The motor controller on each drone arm needs a lid that also cools it. 400 a year. Heights are from the arm tube's axis, x is along the arm from the motor's axis.

It closes a nylon tray whose rim is at 44 mm, from x = -219 to -68, 60 mm wide, with 8 mm corners. Four 2.9 x 16 tapping screws go into the tray at x = -212 and -75, 23 mm either side.

The board is potted into the lid, 46 mm wide, from x = -202 to -86. Its transistors, from x = -156 to -90 and 42 mm wide, have their tops at 57 mm and give off roughly 100 W in hover. Capacitors from x = -199 to -165 reach 60.5 mm. The motor's plug, 28 mm wide, enters at the x = -68 end, between 42 and 52 mm.

Rotor wash blows down on it. A folded blade passes at about 100 mm, so stay below 90. Rain and dust.

Heat decides this part. The transistors need metal against them and fins in the wash, so the lid is milled from 6061-T6, which conducts well and cuts cleanly.

The ceiling is at 57 mm, where the transistors touch it through the potting. Above them twelve grooves, 3 mm wide at 6 mm pitch, are cut down to 59.5 mm. Only 2.5 mm of metal lies between heat and air, and the grooves add about 9,000 mm² of surface. They run out through both sides, so that wash and rain leave.

The capacitors are taller, so a pocket there goes up to 61.5 mm under a plain roof. The top is at 66 mm, well below the blade, with a 5 mm bevel. Walls are 3.5 mm, and the inner corners suit a 6 mm cutter. The screws' heads sit in deep 6.2 mm holes, which leaves 8 mm of metal under them and 8 mm of screw for the tray. There are three shallow grooves at the inboard end.

CAD program (build123d, mm):

```python
"""ESC cover."""

import math
from build123d import *

CLEAR = {3: 3.4, 4: 4.5, 5: 5.5, 6: 6.6, 8: 9}
MOTOR_Z = 39
ESC_X, ESC_W, ESC_R = (-219, -68), 60, 8
ESC_SPLIT = 44
ESC_TOP = 66
ESC_WALL = 2.5
ESC_BEVEL = 5
ESC_SCREWS = [(x, y) for x in (-212, -75) for y in (-23, 23)]
ESC_CEILING = 57
HOOD_CEILING = 61.5
HOOD_END = -160
ESC_SEAT = 52
ESC_SINK_D = 6.2
FIN_FIRST, FIN_PITCH, FIN_GAP, FIN_COUNT, FIN_ROOT = -152, 6, 3, 12, 59.5
GROOVE_X, GROOVE = (-213, -208.5, -204), (30, 2, 2)  # at the cover's inner end: length, width, depth
WIRE_X = -112
PHASE_W = 28
PHASE_H = 10
BASE_FLOOR = 3
PHASE_Z = MOTOR_Z + BASE_FLOOR + PHASE_H / 2
LOW, HIGH = (Align.CENTER, Align.CENTER, Align.MIN), (Align.CENTER, Align.CENTER, Align.MAX)
UP = (0, 0, 1)


def turned(point, degrees):
    c, s = math.cos(math.radians(degrees)), math.sin(math.radians(degrees))
    return point[0] * c - point[1] * s, point[0] * s + point[1] * c


def circle_of(radius, count, start=0):
    return [turned((radius, 0), start + 360 * k / count) for k in range(count)]


def at_height(points, z):
    return [(x, y, z) for x, y in points]


def seat(point, way):
    """Where a fastener bears on the work, its shank pointing along way."""
    return Plane(point, z_dir=-Vector(way)).location


def seats(points, way):
    return [seat(point, way) for point in points]


def corners_of(sketch, inside):
    """The sharp inside or outside corners of a sketch that is being built."""
    found = []
    for face in sketch.faces():
        for vertex in face.vertices():
            filled = sum(face.is_inside((vertex.X + x, vertex.Y + y, vertex.Z)) for x, y in circle_of(0.05, 24, 4))
            if (filled > 13) if inside else (filled < 11):
                found.append(vertex)
    return found


def block(x, y, z, mode=Mode.ADD):
    """A box between two values on each axis."""
    with Locations((min(x), min(y), min(z))):
        Box(abs(x[1] - x[0]), abs(y[1] - y[0]), abs(z[1] - z[0]), align=Align.MIN, mode=mode)


def either(width):
    return -width / 2, width / 2


def posts(points, way, diameter, length, mode=Mode.ADD):
    with Locations(*seats(points, way)):
        Cylinder(diameter / 2, length, align=HIGH, mode=mode)


def holes(points, way, diameter, depth):
    posts(points, way, diameter, depth, Mode.SUBTRACT)


def esc_plan(inset=0):
    with BuildSketch() as plan:
        with Locations((sum(ESC_X) / 2, 0)):
            RectangleRounded(ESC_X[1] - ESC_X[0] - 2 * inset, ESC_W - 2 * inset, ESC_R - inset)
    return plan.sketch


def esc_room():
    with BuildSketch() as room:
        add(esc_plan(ESC_WALL + 1))
        with Locations(*[(x + math.copysign(4, x - WIRE_X), y + math.copysign(4, y)) for x, y in ESC_SCREWS]):
            RectangleRounded(17, 17, 4, mode=Mode.SUBTRACT)
        fillet(corners_of(room, inside=False), 3.1)
    return room.sketch


def esc_hood():
    with BuildSketch() as hood:
        with Locations((HOOD_END, 0)):
            RectangleRounded(42, 46, 4, align=(Align.MAX, Align.CENTER))
    return hood.sketch


def phase_way():
    with BuildPart() as way:
        block((ESC_X[1] - 6, ESC_X[1]), either(PHASE_W), (PHASE_Z - PHASE_H / 2, PHASE_Z + PHASE_H / 2))
    return way.part


with BuildPart() as cover:
    extrude(Pos(0, 0, ESC_SPLIT) * esc_plan(), ESC_TOP - ESC_SPLIT)
    chamfer(cover.edges().group_by(Axis.Z)[-1], ESC_BEVEL)
    extrude(Pos(0, 0, ESC_SPLIT) * esc_room(), ESC_CEILING - ESC_SPLIT, mode=Mode.SUBTRACT)
    extrude(Pos(0, 0, ESC_CEILING) * esc_hood(), HOOD_CEILING - ESC_CEILING, mode=Mode.SUBTRACT)
    add(phase_way(), mode=Mode.SUBTRACT)
    with Locations(*[(FIN_FIRST + k * FIN_PITCH, 0, FIN_ROOT) for k in range(FIN_COUNT)]):
        Box(FIN_GAP, 2 * ESC_W, 10, align=LOW, mode=Mode.SUBTRACT)
    with BuildSketch(Plane.XY.offset(ESC_TOP)):
        with Locations(*[(x, 0) for x in GROOVE_X]):
            SlotCenterToCenter(*GROOVE[:2], rotation=90)
    extrude(amount=-GROOVE[2], mode=Mode.SUBTRACT)
    holes(at_height(ESC_SCREWS, ESC_SPLIT), UP, CLEAR[3], ESC_TOP)
    holes(at_height(ESC_SCREWS, ESC_SEAT), UP, ESC_SINK_D, ESC_TOP)

result = cover.part
```
